- Stops a cabinet door at 120 degrees and lets it shut fully. The door must come free of it without a tool.
- Datum: the hinge pin's axis, door shut; distances toward the lock side, then into the cabinet.
- Door end: an upright peg at 120 and 4.9 mm, a screw head 10 mm across and 6 mm high, on a flat ledge.
- Cabinet end: a fixed pin at 165 and 29.9 mm, 8 mm across, with a 2.5 mm gap between its head and the plate above. The gap's lower side is level with the door's ledge.
- Room: with the door shut, the part may reach 363 mm toward the lock side, where filter studs begin.
- Load: a 150 N pull at the door's edge, 375 mm from the hinge, acts on the stay at a 61 mm arm: 150 x 375 / 61 = 920 N.
- Indoors, dry; 60 a year.

Peg and pin are 51.5 mm apart with the door shut and 259.4 mm at 120 degrees. A flat strip with an eye and a long slot covers both, and the slot's end is the stop.

The slot's centres lie 48 and 259.3 mm from the eye. The outer one stops the door at 120 degrees; the inner one leaves 3.5 mm spare, so the stay never holds the door off its seal.

The eye is 10.3 mm and simply drops over the peg's head. To free the door, the strip is lifted 6 mm. With the door open it bends for that at 3 x 210,000 x 2.28 x 6 / (2 x 259²) = 64 MPa, and springs back.

The strip is 20 mm wide and 2.28 mm thick, which slides in the 2.5 mm gap. It is weakest beside the eye: 920 N / (9.7 x 2.28 mm) = 42 MPa, low for this steel.

Laser-cut galvanised sheet needs no bend and no paint, which the sliding pin would scrape off.

CAD program (build123d, mm):

```python
"""Door stay. The origin is the eye's centre on the strip's underside, and x runs along the strip toward the slot's outer end.

STAY_PINS are counted from the middle of the cabinet's back, x toward the hinge and -y toward the door, not from the hinge pin's axis.
"""

from build123d import *

CAB_W = 370
CAB_D = 280
SHEET = 1.9
DOOR_D, DOOR_GAP, DOOR_SWING = 20, 2, 120
SHELL_D = CAB_D - DOOR_D - DOOR_GAP
HINGE_T = 5
HINGE_X, HINGE_Y = CAB_W / 2 + HINGE_T, -SHELL_D - DOOR_GAP / 2
STAY_X = (70, 25)
STAY_W, STAY_T = 20, 2.28
STAY_EYE, STAY_SLOT, STAY_SLACK = 10.3, 8.3, 3
SHOULDER_D = 8
ANGLE_REACH = 24
HANGER_BACK = 27
CUT = Mode.SUBTRACT
STAY_PINS = [Vector(STAY_X[0], SHEET + ANGLE_REACH - CAB_D), Vector(STAY_X[1], SHEET + HANGER_BACK - SHELL_D)]
STAY_SHUT = STAY_PINS[1] - STAY_PINS[0]
STAY_OPEN = STAY_PINS[1] - (HINGE_X, HINGE_Y) - (STAY_PINS[0] - (HINGE_X, HINGE_Y)).rotate(Axis.Z, DOOR_SWING)
STAY_L = round(STAY_OPEN.length - (STAY_SLOT - SHOULDER_D) / 2, 1)

slot = STAY_L - round(STAY_SHUT.length) + STAY_SLACK
with BuildPart() as piece:
    with BuildSketch():
        with Locations((STAY_L / 2, 0)):
            SlotCenterToCenter(STAY_L, STAY_W)
        with Locations((STAY_L - slot / 2, 0)):
            SlotCenterToCenter(slot, STAY_SLOT, mode=CUT)
    extrude(amount=STAY_T)
    Hole(STAY_EYE / 2)  # hooks over a cap screw's head, so that the door can be freed without a tool

result = piece.part
```
